A benchtop laboratory machine has a housing of 1.5 mm aluminium sheet, bent to a U and open at the top and rear; this part closes the top and holds the upper end of the removable rear cover. Taking the housing's inner front face and top edge as datum, the opening is 193 mm wide with 12.5 mm radii in its front corners, the rear cover's inner face lies 252 mm back with two M3 screws 14 mm down and 60 mm either side of the middle, and a motor 56.4 mm square, centred 66.5 mm back, rises to 4 mm below the edge. There is mains inside, so an earth lead with an M4 ring terminal must be connected to the part near the rear cover, 40 mm left of the middle; it bears only two clipped cables and daily wiping with 70% ethanol, at 300 machines a year.

With the motor 4 mm below the housing's edge, there is no room for ribs or folds over it. The roof is therefore a flat 1.5 mm sheet, which leaves 2.5 mm of air. Aluminium 5052-H32 bends well and can be welded to the aluminium housing. The sheet is laser cut, and its top measures 193 x 252 mm with 12.5 mm front corners, so it fits inside the walls, flush with their top edge, and is powder coated after welding.

The rear edge has no wall to be welded to. It is bent down into a flange reaching 22 mm below the top, which stiffens it and lies against the rear cover. Three turns of an M3 thread are all that 1.5 mm would hold, so the flange has two 4.2 mm holes for self-clinching nuts. A 4 mm hole beside them takes the earth stud. All three are 14 mm down, clear of the bend, which ends 3 mm down. Round the stud, the flange's inner face is masked from the powder coat, so that the earth lead's ring terminal lies on bare metal.

The part in CadQuery (millimetres):

```python
"""Roof. z = 0 is its top face; y = 0 is the motor's axis, 66.5 mm behind the housing's inner front face."""

import cadquery as cq

SHEET = 1.5
BODY_W = 196
FRONT_Y = -68
REAR_Y = 187
ROOF_Z = 520
HOUSING_R = 14
INNER_W = BODY_W - 2 * SHEET
ROOF_FLANGE, ROOF_SCREWS = 22, [(-60, ROOF_Z - 14), (60, ROOF_Z - 14)]
ROOF_EARTH = (-40, ROOF_Z - 14)


front, back = FRONT_Y + SHEET, REAR_Y - SHEET
roof = (
    cq.Workplane("YZ")
    .polyline([(front, 0), (front, -SHEET), (back - SHEET, -SHEET), (back - SHEET, -ROOF_FLANGE), (back, -ROOF_FLANGE), (back, 0)])
    .close()
    .extrude(INNER_W / 2, both=True)
)
roof = roof.edges(cq.selectors.NearestToPointSelector((0, back - SHEET, -SHEET))).fillet(SHEET)
roof = roof.edges("|X and >Y and >Z").fillet(2 * SHEET)
roof = roof.edges("|Z and <Y").fillet(HOUSING_R - SHEET)

flange = cq.Workplane("XZ", origin=(0, back, -ROOF_Z))
roof = roof.cut(flange.pushPoints(ROOF_SCREWS).circle(4.2 / 2).extrude(SHEET))  # for self-clinching nuts M3
roof = roof.cut(flange.pushPoints([ROOF_EARTH]).circle(4 / 2).extrude(SHEET))  # for a self-clinching stud M4

result = roof
```
